Two battery cells lie on edge, side by side, under a cross bar in a small quadcopter, and this piece has to keep them from sliding out while letting the pilot change them by hand. Taking the middle of the bar's underside as datum, the bar is 6 mm wide along x and 1.6 mm thick, with two 2.4 mm holes at y = ±3.4 and 4.2 mm of free width above it; the cells, each 6.5 mm wide and centred near y = ±3.4, are pushed in along x from the rear, and their tops lie 1.9 mm below the datum, or 2.4 mm with slimmer cells. Flight at six times gravity pulls each 7.5 g cell with 0.44 N, and knocks pull harder. 50,000 are needed a year.

The gap above the cells varies by 0.5 mm, so the piece must be soft enough to take that up and still press. Silicone does this and grips the cells' wrapping.

Each cell gets its own wedge, 3.6 mm wide and 3.0 mm deep. It is squeezed 1.1 mm by the taller cell and 0.6 mm by the slimmer one; I estimate 7 N and 2.6 N, since the slimmer cell also touches less of the flanks; both are still to be tested. At 2.6 N a friction coefficient of 0.17 holds the 0.44 N. Both flanks rise at 25 degrees to a 1.4 mm crest, so a cell's nose lifts the wedge instead of catching on it.

A back about 1 mm thick joins the wedges. Two stems pass through the bar, and their 3.4 mm heads, tapered to enter the 2.4 mm holes, are pulled through and lock. No glue or screw is needed. A head alone would leave nothing to pull on: it is 1.2 mm high and the bar 1.6 mm thick, so its tip wouldn't show above the bar until the whole head was in the hole. Each head's tip therefore runs on into a tail 1.8 mm thick and 10 mm long. When the tip reaches the hole, 8.4 mm of tail stands above the bar to pull on; the tail is cut off once the head is through.

It is compression moulded. The mould parts through both crests and stems, so the heads aren't undercut.

CAD program (build123d, mm):

```python
"""Cell pad. A shallow wedge for each cell, on one back under the cross bar; the heads of its two stems are pulled through by tails, which are then cut off."""

import math
from build123d import *

DRAFT = 1
DUCT_FOOT = 14.2
BAR_HIGH = 1.6
CELL_HIGH = 11
CELL_ROOM = 13.6
CRADLE_FLOOR = 1.3
LEAD_IN = 25
GRIP_LONG, GRIP_WIDE, GRIP_CREST, GRIP_SQUEEZE = 10, 3.6, 1.4, 1.1  # a silicone wedge presses down on the taller cell with about 7 N
GRIP_BAR = 6
GRIP_STEM = 2.4
GRIP_HEAD = (3.4, 1.2)
GRIP_TAIL = 10  # as moulded; cut off at the head's tip once the head is through the bar
DOWN = (Align.CENTER, Align.CENTER, Align.MAX)


def lean(high, angle=DRAFT):
    return high * math.tan(math.radians(angle))


def turned(points, arc=360, start=0):
    """A polygon of (radius, z) turned about z."""
    with BuildPart() as body:
        with BuildSketch(Plane.XZ.rotated((0, 0, start))):
            Polygon(*points, align=None)
        revolve(axis=Axis.Z, revolution_arc=arc)
    return body.part


def mirrored(points):
    """A polygon from its right half."""
    return [*points, *[(-a, b) for a, b in reversed(points)]]


def at_stems():
    return GridLocations(0, CELL_ROOM / 2, 1, 2)


high, (head, head_high) = DUCT_FOOT - CRADLE_FLOOR - CELL_HIGH + GRIP_SQUEEZE, GRIP_HEAD
back = high - lean((GRIP_LONG - GRIP_CREST) / 2, LEAD_IN)
with BuildPart() as pad:
    with BuildSketch(Plane.XZ.offset(-CELL_ROOM / 4), Plane.XZ.offset(CELL_ROOM / 4)):
        Polygon(*mirrored([(GRIP_CREST / 2, -high), (GRIP_LONG / 2, -back), (GRIP_LONG / 2, 0)]), align=None)
    extrude(amount=GRIP_WIDE / 2, both=True)
    Box(GRIP_BAR, CELL_ROOM / 2, back, align=DOWN)
    with at_stems():
        add(turned([(0, 0), (GRIP_STEM / 2, 0), (GRIP_STEM / 2, BAR_HIGH), (head / 2, BAR_HIGH), (head / 2, BAR_HIGH + 0.3), (GRIP_STEM / 2 - 0.3, BAR_HIGH + head_high),
                    (GRIP_STEM / 2 - 0.3, BAR_HIGH + head_high + GRIP_TAIL), (0, BAR_HIGH + head_high + GRIP_TAIL)]))

result = pad.part
```
